Design the top of a small outrunner motor's rotor. It joins the magnet ring to the shaft and gives the propeller its seat. Heights are from the motor's mounting face, in mm.

- Steel ring: bore 24.6, outside 27, top edge at 16.2; to be bonded.
- Fourteen magnets inside the ring, 4.4 wide, tops at 13.6, to be evenly spaced. They run 0.2 from the stator, so ring and shaft must be concentric.
- Shaft: seat 5.23 diameter from 15 to 18, to be pressed in from below; a 7 mm collar stops at 15. M5 thread above.
- Propeller hub, 12 across, clamped down at 18.6.
- Stator: 22 diameter up to 13; coil tops reach 14.45 within radius 10.
- Up to 38,850 rpm, 0.22 N m, 14 N of pull. The coils need cooling air.
- 6,000 a year.

Concentricity decides the process. The rim and the shaft bore are turned in one chucking from 7075 aluminium, so the 0.2 mm gap doesn't depend on re-clamping. Spokes and notches are milled afterwards.

The rim is 24.56 mm across, which leaves 0.04 mm for adhesive. A 26.2 mm flange sits on the ring's top edge and sets the height. Torque puts 0.22 / 0.0123 = 18 N on the bond; over about 178 mm² of unbroken rim that is 0.1 MPa.

Fourteen notches 4.5 mm wide in the rim's lower edge place the magnets, so no spacing jig is needed. The 5.20 mm bore gives 0.03 mm of press.

Five forked spokes leave openings for air over the coils. Their underside is flat at 15 mm, 0.55 mm above the coil tops. The top slopes down from the propeller's seat toward the rim, where less depth is needed.

CAD program (CadQuery, mm):

```python
"""Bell. Five forked spokes between the propeller's seat and the rim, which is bonded in the flux ring down to its flange. A notch in the rim places each magnet."""

import cadquery as cq

WINDOW_R = 0.8
POLES = 14
MAGNET_W = 4.4
MAGNET_PLAY = 0.1
RING_BORE = 24.6
RING_TOP = 16.2
BOND = 0.04  # play on the diameter of a bonded seat
BELL_RIM_Z, BELL_RIM_BORE, BELL_UNDER, BELL_TOP, SPOKES = 13.6, 22.8, 15, 18.6, 5
BELL_CROWN, BELL_FLANGE = [(5.8, BELL_TOP), (10.5, 17.8)], (26.2, 0.3)
TOOTH_Z = BELL_RIM_Z - 1.6  # the tips of the bell's teeth, which stand between the magnets
BELL_WINDOW = [(6, -1.8), (10.8, -3.4), (11.3, 0), (10.8, 3.4), (6, 1.8)]
BELL_FORK = [(6.4, 0), (11.1, -2), (11.1, 2)]
SHAFT_SEAT_D = 5.2


def rounded(points, radius):
    return cq.Sketch().polygon([*points, points[0]]).vertices().fillet(radius)


def spun(profile):
    """A profile of radii and heights, revolved about z."""
    return cq.Workplane("XZ").polyline(profile).close().revolve(360, (0, 0, 0), (0, 1, 0))


LEAD_IN = 0.3
BELL_D = RING_BORE - BOND


def bell_windows(points, radius, start):
    window = cq.Workplane("XY").placeSketch(rounded(points, radius)).extrude(BELL_TOP).val()
    return cq.Workplane("XY").polarArray(0, start, 360, SPOKES).eachpoint(lambda loc: window.moved(loc), True)


BELL_RIM = [(BELL_D / 2 - LEAD_IN, TOOTH_Z), (BELL_D / 2, TOOTH_Z + LEAD_IN), (BELL_D / 2, RING_TOP), (BELL_FLANGE[0] / 2, RING_TOP), (BELL_FLANGE[0] / 2, RING_TOP + BELL_FLANGE[1])]
NOTCH_W = MAGNET_W + MAGNET_PLAY

notches = (
    cq.Workplane("XY", origin=(0, 0, TOOTH_Z))
    .polarArray(BELL_D / 2, 0, 360, POLES)
    .rect(4, NOTCH_W)
    .extrude(BELL_RIM_Z - TOOTH_Z)
)

bell = (
    spun([(SHAFT_SEAT_D / 2, BELL_UNDER + LEAD_IN), (SHAFT_SEAT_D / 2 + LEAD_IN, BELL_UNDER), (BELL_RIM_BORE / 2, BELL_UNDER), (BELL_RIM_BORE / 2, TOOTH_Z),
          *BELL_RIM, *BELL_CROWN[::-1], (SHAFT_SEAT_D / 2, BELL_TOP)])
    .cut(bell_windows(BELL_WINDOW, 1, 0))
    .cut(bell_windows(BELL_FORK, WINDOW_R, 180 / SPOKES))
    .cut(notches)
)

result = bell
```
